Where each arm of a spraying drone enters the hub, a gap is left round the tube that spray and wash water would run into; this part covers it. The tube is 30 mm wide and 38 mm high with 10 mm corner radii, the socket's mouth is flared to about 32 x 40 mm in a flat face that is square to the tube but for 0.6° of moulding draft and ends 26 mm above the tube's middle, and the next fitting on the tube starts 67 mm from that face. It goes on by hand before the arm is fitted, has to stay put without fasteners through sun, chemicals and vibration, and 18,000 are used a year.

With no fastener allowed, the part has to grip by its own stretch, so it is rubber, and EPDM stands sun and wash water. Oils and the solvents in some sprays swell it, though, and about 3 % of growth would undo the grip, so they must be washed off after work and a slack collar replaced. The opening is 0.5 mm smaller a side than the tube. Round a 119 mm girth that is about 3 % of stretch, enough to hold and still easy to push on.

Outside it is a round collar, 54 mm across and 15 mm long, which covers the flared mouth with room to spare. At the top it stands 1 mm past the edge of the face, but 1.5 mm of its skirt still lands there. It is hollow toward the hub: a thin sleeve lies on the tube, a 2.5 mm skirt stands round it, and a 4 mm end wall joins them. That saves rubber and lets the skirt settle on the face, whose draft comes to some 0.6 mm from the collar's top to its bottom. Forty-eight shallow grooves round the outside give the fingers a hold. All walls have draft along the tube, so it presses in a simple shut mould and peels off its core.

The part in build123d (millimetres):

```python
"""Root collar. Its z runs out along the arm from the hub's face."""

from math import radians, tan
from build123d import *

DRAFT = 0.6  # degrees, on mouldings
ARM_W = 30
ARM_H = 38
ARM_R = 10
COLLAR_D, COLLAR_L, COLLAR_LIP, COLLAR_RIBS, COLLAR_STRETCH = 54, 15, 4, 48, 0.5


def outline(points, radius=0.0, grow=0.0):
    """A flat face through corners, grown all round and then rounded."""
    area = sum(a[0] * b[1] - b[0] * a[1] for a, b in zip(points, [*points[1:], points[0]]))
    with BuildSketch() as shape:
        Polygon(*(points if area > 0 else points[::-1]), align=None)
        if grow:
            offset(amount=grow, kind=Kind.INTERSECTION)
        if radius:
            fillet(shape.vertices(), radius)
    return shape.face()


def oblong(x0, x1, y0, y1, radius=0.0, grow=0.0):
    return outline([(x0, y0), (x1, y0), (x1, y1), (x0, y1)], radius, grow)


def drafted(face, z0, z1, angle=DRAFT, plane=Plane.XY):
    """A face extruded from z0 to z1 of a plane; it narrows on the way by the draft angle."""
    start = Plane((0, 0, z0), z_dir=(0, 0, z1 - z0))
    solid = Solid.extrude(face.face().moved(Pos(0, 0, z0)), (0, 0, z1 - z0))
    if angle:
        solid = solid.draft([f for f in solid.faces() if abs(f.normal_at().Z) < 0.5], start, angle)
    return solid.moved(plane.location)


def peg(d, z0, z1, at=(0, 0), angle=0.0, plane=Plane.XY):
    """A round boss or core pin, d across at z0, that narrows toward z1 by the draft angle."""
    start, length = Plane((*at, z0), z_dir=(0, 0, z1 - z0)), abs(z1 - z0)
    solid = Solid.make_cone(d / 2, d / 2 - length * tan(radians(angle)), length, start) if angle else Solid.make_cylinder(d / 2, length, start)
    return solid.moved(plane.location)


def arm_section(grow=0.0):
    """The tube's outline, with x across the tube and y up."""
    return oblong(-ARM_W / 2, ARM_W / 2, -ARM_H / 2, ARM_H / 2, ARM_R + grow, grow)


r = COLLAR_D / 2
with BuildPart() as collar:
    add(peg(COLLAR_D, 0, COLLAR_L, angle=1))
    chamfer(collar.edges().sort_by(Axis.Z)[-1], 1.5)
    with PolarLocations(0, COLLAR_RIBS):
        add(drafted(outline([(r - 1, -0.4), (r + 1, -1.2), (r + 1, 1.2), (r - 1, 0.4)]), 2, COLLAR_L, -0.6), mode=Mode.SUBTRACT)
    add(peg(COLLAR_D - 5, 0, COLLAR_L - COLLAR_LIP, angle=1).cut(drafted(arm_section(1.5), 0, COLLAR_L, -1)), mode=Mode.SUBTRACT)
    add(drafted(arm_section(-COLLAR_STRETCH), 0, COLLAR_L), mode=Mode.SUBTRACT)

result = collar.part
```
